Some vapour from a diffusion pump's top jet strays upward and would reach the customer's chamber. Design a cold hood over that jet to condense it.

Depths are from the inlet face, on the axis. The jet's mouth is the lip of a hot cap, 72 mm across, 55 mm down; vapour leaves it downward, at 27° to the axis. A 40 mm wide copper arm lies across the top of the hood, its underside 9 mm down, and carries off an estimated 24 W. The hood is steadied by a ceramic sleeve, 10 mm across, from 6 to 14 mm down. Below the sleeve comes a hot nut, 10 mm across flats, which rises 1.2 mm as the stack warms; the two must not touch.

The inlet is 193 mm, or 293 cm². The body widens below it and has a 220 mm bore 69 mm down. Do not choke the gas there. Expect silicone oil, traces of dopant and solvent washing. Volume: 400 a year.

Heat must travel from the lip to the arm, so the hood is copper, 2 mm thick. It is spun, as it widens steadily toward the lip, and nickel plated against residue and washing.

The lip hangs 69 mm down, 14 mm below the jet's mouth. No straight line from that mouth leads to the inlet. The jet itself passes about 8 mm inside the lip.

Across the lip it measures 104 mm. In the 220 mm bore that leaves π × (11.0² − 5.2²) = 295 cm², about as much as the inlet. A wider hood would catch more vapour but tighten this ring. The narrowest place round the hood is higher up, about 34 mm down, where the 193 mm bore ends and about 230 cm² remain.

The top is flat to radius 33, to give the arm a broad seat. Its 10.6 mm hole slides on the sleeve with 0.3 mm a side, so the stack can grow without lifting the hood. Under the top 3 mm is free above the nut, and 1.8 mm remains when hot.

CAD program (FreeCAD, mm):

```python
"""Cold cap. The underside of its top is on z = 0, 11 mm below the inlet face, and +z points down into the pump."""

import FreeCAD as App
import Part
from FreeCAD import Vector
import math

CAP_T = 2
CAP_HOLE = 10.6
COLD_CAP = [(CAP_HOLE / 2, 0), (38, 0), (50, 58)]


def strip(line, thickness, radius):
    """The section of a sheet that lies to the right of a line with a rounded corner."""
    start, corner, end = [Vector(x, 0, z) for x, z in line]
    d1 = (corner - start).normalize()
    d2 = (end - corner).normalize()

    # normals to the right of the line, in the XZ plane
    n1 = Vector(d1.z, 0, -d1.x)
    n2 = Vector(d2.z, 0, -d2.x)
    middle = (n1 + n2).normalize()

    # the line turns left, so the centre of the corner lies on its left
    setback = radius * math.tan(d1.getAngle(d2) / 2)
    centre = corner - d1 * setback - n1 * radius

    r_out = radius + thickness
    a, b, c = [centre + n * radius for n in (n1, middle, n2)]
    a_out, b_out, c_out = [centre + n * r_out for n in (n1, middle, n2)]
    start_out = start + n1 * thickness
    end_out = end + n2 * thickness

    edges = [
        Part.LineSegment(start, a).toShape(),
        Part.Arc(a, b, c).toShape(),
        Part.LineSegment(c, end).toShape(),
        Part.LineSegment(end, end_out).toShape(),
        Part.LineSegment(end_out, c_out).toShape(),
        Part.Arc(c_out, b_out, a_out).toShape(),
        Part.LineSegment(a_out, start_out).toShape(),
        Part.LineSegment(start_out, start).toShape(),
    ]
    return Part.Face(Part.Wire(edges))


section = strip(COLD_CAP, CAP_T, 3 * CAP_T)

result = section.revolve(Vector(0, 0, 0), Vector(0, 0, 1), 360)
Part.show(result)
```
